One gear is missing from the train that bends our robot's wrist. It sits between a 27-tooth pinion and a 53-tooth wheel, both module 2, 20 degree spur gears without profile shift. Their axes lie in one line with yours, 98 and 124 mm from it.

Heights are from the housing's cheek. The wheel's teeth cover 4 to 20 mm, the pinion's 3 to 21 mm. You turn on a 6204 ball bearing (20 x 47 x 14), whose inner ring is clamped on a fixed pin from 6 to 20 mm up. Below it the pin is 27 mm across. A 2 mm plate lies on the cheek under part of your rim, and the cover's inside is 30 mm up.

The pinion brings 22 N m at peak, in both directions, and turns at up to 3,300 a minute, in an oil bath. Nothing may work loose, because the cover stays shut for years. 600 a year.

The centres settle the tooth count: 98 / 1 − 27 = 71, and 124 − 53 gives 71 again. The teeth are 16 mm wide, to match the wheel, and the pinion overlaps them by 1 mm at each end.

At peak each mesh carries 22 / 0.027 = 815 N. On an idler in line the two forces add, so the bearing sees 1.6 kN, modest for a 6204. Each tooth is bent both ways, at about 815 / (16 × 2 × 0.43) = 59 MPa. Case-hardened 16MnCr5 takes that, and its hard flanks suit years in oil. The blank is turned, hobbed and hardened, then the bearing seat is ground true.

The bearing must stay put without attention. Its outer ring sits lightly pressed between a 2 mm shoulder, bored 42 mm to clear the pin, and a DIN 472 circlip. The groove would fall just at the gear's upper face, so a hub 60 mm across rises 6 mm further to hold it. The hub ends 26 mm up, 4 mm under the cover.

CAD program (CadQuery, mm):

```python
"""Idler. The housing's cheek lies at z = 145, and z points up from it, toward the cover."""

import math
import cadquery as cq


def polar(radius, angle):
    return radius * math.cos(math.radians(angle)), radius * math.sin(math.radians(angle))


def ring(bore, outside, low, high, edge=0):
    """The profile of a ring, with chamfered corners if edge is given."""
    a, b = bore / 2, outside / 2
    if not edge:
        return [(a, low), (b, low), (b, high), (a, high)]
    return [(b - edge, low), (b, low + edge), (b, high - edge), (b - edge, high),
            (a + edge, high), (a, high - edge), (a, low + edge), (a + edge, low)]


def tip_diameter(gear):
    module, teeth, shift, _ = gear
    return module * (teeth + 2 + 2 * shift)


# Rings: bore, outside, width
BEARING_PRESS = 0.014
BALL_BEARING = (20, 47, 14)
BORE_CIRCLIP = (40.7, 49.5, 1.75)
BORE_CIRCLIP_GROOVE = 1.85
IDLER = (2, 71, 0, 0.12)  # module, teeth, shift, thinning: its share of the mesh's backlash
GEAR_PLANE = 149
GEAR_WIDTH = 16
IDLER_BORE = BALL_BEARING[1] - BEARING_PRESS
IDLER_FACE, IDLER_HUB = GEAR_PLANE + GEAR_WIDTH, (IDLER_BORE, 60, 6)
IDLER_PROFILE = [(21, GEAR_PLANE), *ring(IDLER_BORE, tip_diameter(IDLER), GEAR_PLANE, IDLER_FACE, 0.5)[:4], (IDLER_HUB[1] / 2, IDLER_FACE),
                 *ring(IDLER_BORE, IDLER_HUB[1], IDLER_FACE, IDLER_FACE + IDLER_HUB[2], 0.5)[2:6], (IDLER_BORE / 2, GEAR_PLANE + 2), (21, GEAR_PLANE + 2)]
IDLER_GROOVE = ring(BORE_CIRCLIP[0], BORE_CIRCLIP[1], IDLER_FACE, IDLER_FACE + BORE_CIRCLIP_GROOVE)  # DIN 472


def spin(profile):
    """Revolves a profile of (radius, height) about the z axis."""
    return cq.Workplane("XZ").polyline(profile).close().revolve(360, (0, 0), (0, 1))


def cut_teeth(blank, gear, low, high):
    """Cuts involute gaps of 20 degrees into a blank; a tooth stands on +x."""
    module, teeth, shift, thinning = gear
    angle, pitch = math.radians(20), module * teeth / 2
    base, tip, root = pitch * math.cos(angle), tip_diameter(gear) / 2 + 0.1, pitch - module * (1.25 - shift)
    thick = module * (math.pi / 2 + 2 * shift * math.tan(angle)) - thinning

    def flank(radius, way):
        roll = math.acos(base / radius)
        half = thick / (2 * pitch) + math.tan(angle) - angle - math.tan(roll) + roll
        return polar(radius, way * (180 / teeth - math.degrees(half)))

    middle = (root + tip) / 2
    gap = (
        cq.Workplane("XY", origin=(0, 0, low))
        .moveTo(*flank(root, -1))
        .threePointArc(flank(middle, -1), flank(tip, -1))
        .lineTo(tip + module, 0)
        .lineTo(*flank(tip, 1))
        .threePointArc(flank(middle, 1), flank(root, 1))
        .close()
        .extrude(high - low)
    )
    gaps = [gap.rotate((0, 0, 0), (0, 0, 1), (k + 0.5) * 360 / teeth).val() for k in range(teeth)]
    return blank.cut(cq.Workplane(obj=cq.Compound.makeCompound(gaps)))


idler = spin(IDLER_PROFILE).cut(spin(IDLER_GROOVE))
result = cut_teeth(idler, IDLER, GEAR_PLANE, GEAR_PLANE + GEAR_WIDTH)
```
